- Job: carries the two charging strips on a patrol robot's nose and insulates them from its steel.
- Datum: centre of the steel face behind it, 216 wide, from 34 below to 36 above. Bends take up the outer 4 at its sides and top, so it is flat over 208, and up to 32 above.
- In that face: M5 threads at (±80, ±18) and a central slot 190 x 16 for leads and screw heads.
- Strips: brass, 92 x 16 x 8, centred at (±54, 0). Each has three M3 threads in its back, 5 deep, at −30, 0 and +30 from its middle. The middle one takes the lead's ring terminal, 7 wide and 12 long, which must touch the brass.
- Duty: 48 V, 15 A; the dock's contacts push squarely on the strips.
- Rain and road dirt.
- Part and strips together may stand up to 30 mm ahead of the steel.
- 100 a year.

Two strips at 48 V have to sit on wet steel without leaking current, so the part is a solid insulator. Acetal takes up little water and mills cleanly, and 100 a year do not pay for a mould.

The plate is 208 x 62 x 12 and stays inside the steel face. At 12 thick, an M3 x 16 screw from behind reaches 4 mm into the brass, short of the thread's 5. Four 5.5 holes at (±80, ±18) have counterbores 10 wide and 5 deep. They sink the M5 heads flush, leave 7 mm under them, and keep their edges 5 mm from the strips.

A window of 20 x 11 behind the middle of each strip lets the terminal be screwed straight onto the brass, with 2 mm free above and below its ring. The plate and a strip together stand 20 mm out.

The part in FreeCAD (millimetres):

```python
"""Dock plate, lying on its back: the steel face is z = 0, z points ahead of the robot, and y is up."""

import FreeCAD as App
import Part
from FreeCAD import Vector

DOCK_PLATE = (208, 62, 12)
DOCK_SCREW = (80, 18)
STRIP_X = 54
STRIP_SCREW = 30
TERMINAL_WINDOW = (20, 11, 4)
SIDES = (-1, 1)


def corners(x, y):
    return [(a * x, b * y) for a in SIDES for b in SIDES]


def holes(d, spots, z0=-600, z1=1200):
    return [Part.makeCylinder(d / 2, z1 - z0, Vector(x, y, z0)) for x, y in spots]


def oblong(w, h, r, depth, at=(0, 0)):
    box = Part.makeBox(w, h, depth, Vector(at[0] - w / 2, at[1] - h / 2, 0))
    return box.makeFillet(r, [e for e in box.Edges if e.BoundBox.ZLength > depth / 2])


DOCK_SCREWS, STRIP_SCREWS = corners(*DOCK_SCREW), [(a * STRIP_X + b * STRIP_SCREW, 0) for a in SIDES for b in SIDES]
TERMINALS = [(s * STRIP_X, 0) for s in SIDES]


def make_dock_plate():
    insulator = oblong(*DOCK_PLATE[:2], 5, DOCK_PLATE[2])
    cuts = holes(5.5, DOCK_SCREWS)
    cuts += holes(10, DOCK_SCREWS, DOCK_PLATE[2] - 5, DOCK_PLATE[2])
    cuts += holes(3.4, STRIP_SCREWS)
    cuts += [oblong(*TERMINAL_WINDOW, DOCK_PLATE[2], at) for at in TERMINALS]  # each lead is screwed straight onto its brass
    for tool in cuts:
        insulator = insulator.cut(tool)
    return insulator.removeSplitter()


result = make_dock_plate()
Part.show(result)
```
